- Links a frameless motor's rotor and a brake disc to the input of a hollow reducer, in a robot's steering drive.
- Datum: the reducer's input face; heights run away from it.
- Reducer input: flange 42 mm across, bore 29 mm, six M3 threads on a 35.5 mm circle, 4.5 mm deep.
- Rotor ring: bore 51 mm, from 4.5 to 21.5.
- Brake disc: bore 48.03 mm, from 30.5 to 37.5. Two opposite inward lugs, 7.94 mm wide, lie between 32.5 and 37.5, and the disc must slide freely, 0.1 mm each way.
- A 24 mm cable tube passes through the middle and must not be touched.
- The motor's windings leave a 65.6 mm bore, the brake's body 56 mm.
- Motor torque 1.4 N m, brake torque 1.5 N m, speed 1,500 rpm.
- Dry and enclosed. Make 80 a year.

Torque is small here; running true is what counts. Turning the shaft from 6061 lets the reducer's recess, the rotor's seat and the brake's seat share one axis, and keeps the spinning mass low.

A 42.02 mm recess, 3 mm deep, centres the shaft on the reducer's flange. The 4 mm floor behind it takes six M3 screws. Their heads reach a circle of 35.5 + 5.5 = 41 mm, so the bore above is 43 mm. That also clears the cable tube.

The rotor stands on a 56 mm shoulder and is bonded to a 50.97 mm seat, which leaves 0.03 mm for adhesive.

At the top, a 47.97 mm seat guides the brake disc. Its shoulder stands at 29.5, which leaves 1 mm under the disc. A shoulder at 30.5 would stand right against the disc and deny it the 0.1 mm it needs toward the reducer, and the brake could lose grip. An 8 mm slot, 8 mm deep, cuts both walls and takes the lugs. Each lug passes about 33 N to a wall 2.5 mm thick, under 3 MPa over its 5 mm height.

CAD program (CadQuery, mm):

```python
"""Rotor shaft. z = 0 is the mouth of the reducer's recess, 3 mm below the reducer's input face, so the brief's heights are z - 3."""

import cadquery as cq

EDGE = 0.5  # lead-in chamfer on turned and bored edges
# (diameter, length) of each step, from z = 0 up
ROTOR_SHAFT_OUTSIDE = [(56, 7.5), (50.97, 25), (47.97, 9)]
ROTOR_SHAFT_INSIDE = [(42.02, 3), (29, 4), (43, 34.5)]
BRAKE_LUG = 8  # two lugs of the brake's disc slide in slots of the rotor shaft
WAVE_IN_PCD = 35.5
CLEAR = {3: 3.4, 4: 4.5, 5: 5.5, 6: 6.6, 8: 9, 10: 11, 12: 13.5, 16: 16.5}


def length(steps):
    return sum(step[1] for step in steps)


def contour(steps, inside=False):
    """(diameter, z) along a stepped shaft or bore, with a chamfer on each edge that stands out."""
    points, z, sign = [], 0, -1 if inside else 1
    for k, (d, long) in enumerate(steps):
        stands = [not 0 <= j < len(steps) or sign * (d - steps[j][0]) > 2 * EDGE for j in (k - 1, k + 1)]
        points += [(d - sign * 2 * EDGE, z), (d, z + EDGE)] if stands[0] else [(d, z)]
        z += long
        points += [(d, z - EDGE), (d - sign * 2 * EDGE, z)] if stands[1] else [(d, z)]
    return points


def half_section(outside, inside):
    points = contour(outside) + contour(inside, True)[::-1]
    return cq.Workplane("XZ").polyline([(d / 2, z) for d, z in points]).close()


ROTOR_SHAFT_L = length(ROTOR_SHAFT_OUTSIDE)
BRAKE_SEAT = ROTOR_SHAFT_OUTSIDE[-1]
SLOT_DEPTH = BRAKE_SEAT[1] - 1

brake_slots = cq.Workplane("XY", origin=(0, 0, ROTOR_SHAFT_L - SLOT_DEPTH)).box(
    2 * BRAKE_SEAT[0], BRAKE_LUG, SLOT_DEPTH, centered=(True, True, False)
)
screw_holes = (
    cq.Workplane("XY", origin=(0, 0, ROTOR_SHAFT_INSIDE[0][1]))
    .polarArray(WAVE_IN_PCD / 2, 0, 360, 6)
    .circle(CLEAR[3] / 2)
    .extrude(ROTOR_SHAFT_INSIDE[1][1])
)

result = (
    half_section(ROTOR_SHAFT_OUTSIDE, ROTOR_SHAFT_INSIDE)
    .revolve(360, (0, 0, 0), (0, 1, 0))
    .cut(brake_slots)
    .cut(screw_holes)
)
```
